This part takes a gear motor's torque to a track wheel through a slip clutch, and keeps a floating cover from lifting off. Datum: the friction plate's inner face; outward is positive.

- Motor shaft 6 mm, ending at +8.3, with an M2.5 thread in its end for a screw and an 8 mm washer. Key 2 x 2 x 12 from -4 to +8, standing 0.8 proud.
- Friction plate from 0 to +3, bore 12.2; it rubs between 26 and 30 mm diameter.
- A disc spring (25 x 12.2, 0.9 high when pressed, 550 N), a 12 x 18 x 0.5 shim and a 12 mm circlip press the plate from inside.
- A fixed shoulder at -4.1 stops the part in a side landing.
- Two cover hooks, lips 13.5 mm from the axis, with slots from +9.4 to +11.6. The cover shifts 8 mm.
- 2 N m in use, 4 at slip. Wet, gritty.
- 200 a year.

Everything here is round about the motor's axis, so the part is turned from 7075. The keyway is broached, and hard anodising protects the rubbing face.

The key sets the length. At 2 N m its flank carries 2 / 0.003 = 667 N on 10 x 0.8 mm, which is 83 MPa; at slip it is 167 MPa. A shorter key would raise that, so a 12 mm hub reaches 3.9 mm inward and covers nearly all of it. The circlip's groove is in the same hub. Its place is held to 0.05 mm because it sets the spring's force.

The plate rubs on a 30 mm collar, 2 mm thick at the neck and 1 at the rim.

Outside it an 11 mm neck leaves room for the cover to shift. A flange of 33 mm, 1.8 thick, reaches 3 mm over each hook's lip and has 0.2 mm of play in the slot. The washer and screw sit in an 8.5 mm recess.

CAD program (build123d, mm):

```python
"""Drive dog. Goes on after the wheel, in plain sight, with its clutch."""

from build123d import *

HULL_X = 74
COVER_X = 116.4
COVER_T = 8.5
COVER_WEB = 3.6
CARRIER_L = 35.5
CARRIER_WALL = 10.5
LEAD_IN = 0.4
END_PLAY = 0.1
DOG_COLLAR, DOG_NECK, DOG_FLOAT = (30, 2, 1), 11, 0.2  # the collar's diameter, and its thickness at the neck and at the rim
DOG_HUB, DOG_FLANGE, DOG_WASHER = (12, 3.9), (33, 1.8), (2.7, 8, 0.8)  # diameter and reach inward from the friction plate's inner face; diameter and thickness; bore, outside, thickness
DOG_X = HULL_X + CARRIER_L + DOG_FLOAT
DOG_L = COVER_X + COVER_T - COVER_WEB - DOG_FLOAT - DOG_X
FRICTION_T = 3
DOG_SPRING_FITTED, DOG_SHIM = 0.9, (12.1, 18, 0.5)  # DIN 2093 C 25 in stainless steel, 1.6 high when free; DIN 988
DOG_CIRCLIP = (11.5, 1, 1.8)
DOG_CIRCLIP_Z = -DOG_SPRING_FITTED - DOG_SHIM[2] - DOG_CIRCLIP[1]
MOTOR_SHAFT = 6
TRACK_SHAFT_L = 19
MOTOR_KEY_W = 2
MOTOR_KEYWAY = 4.1
TRACK_MOTOR_X = HULL_X + CARRIER_L - CARRIER_WALL
MIN = (Align.CENTER, Align.CENTER, Align.MIN)
SUB = Mode.SUBTRACT


def block(x, y, z, mode=Mode.ADD):
    """A box between two values on each axis, in the part that is being built."""
    with Locations((min(x), min(y), min(z))):
        Box(abs(x[1] - x[0]), abs(y[1] - y[0]), abs(z[1] - z[0]), align=Align.MIN, mode=mode)


def rounds(places, d, z0, z1, mode=Mode.ADD, plane=Plane.XY):
    """Bosses or holes of diameter d, from z0 to z1 over the plane."""
    with Locations(*[plane.location * Pos(u, v, min(z0, z1)) for u, v in places]):
        Cylinder(d / 2, abs(z1 - z0), align=MIN, mode=mode)


def section(points):
    """Half a turned section, as (radius, z) corners."""
    with BuildSketch(Plane.XZ) as half:
        Polygon(*points, align=None)
    return half.sketch


O = [(0, 0)]


def motor_bore(z0, z1):
    """Bore and keyway for a gear motor's shaft, in the part that is being built."""
    rounds(O, MOTOR_SHAFT, z0, z1, SUB)
    block((0, MOTOR_KEYWAY), (-MOTOR_KEY_W / 2, MOTOR_KEY_W / 2), (z0, z1), SUB)


def dog_outside():
    """From the hub's end over collar and neck to the flange's face."""
    (hub, reach), (collar, root, rim), (flange, thick), face, c = DOG_HUB, DOG_COLLAR, DOG_FLANGE, FRICTION_T, LEAD_IN
    return [(hub / 2 - c, -reach), (hub / 2, c - reach), (hub / 2, face), (collar / 2, face), (collar / 2, face + rim), (DOG_NECK / 2, face + root), (DOG_NECK / 2, DOG_L - thick),
            (flange / 2 - c, DOG_L - thick), (flange / 2, DOG_L - thick + c), (flange / 2, DOG_L - c), (flange / 2 - c, DOG_L)]


def dog_recess():
    """Diameter and floor of the room for the washer on the shaft's end."""
    return DOG_WASHER[1] + 0.5, TRACK_MOTOR_X + TRACK_SHAFT_L - END_PLAY - DOG_X


def dog_groove():
    """The spring keeps the circlip on the flank toward the hub's end."""
    return DOG_CIRCLIP_Z, DOG_CIRCLIP_Z + DOG_CIRCLIP[1] + 0.1


(g0, g1), root = dog_groove(), DOG_CIRCLIP[0] / 2
with BuildPart() as dog:
    revolve(section([(0, -DOG_HUB[1]), *dog_outside(), (0, DOG_L)]), Axis.Z)
    revolve(section([(root, g0), (root + 1, g0), (root + 1, g1), (root, g1)]), Axis.Z, mode=SUB)
    motor_bore(-DOG_HUB[1], DOG_L)
    rounds(O, *dog_recess(), DOG_L, SUB)

result = dog.part
```
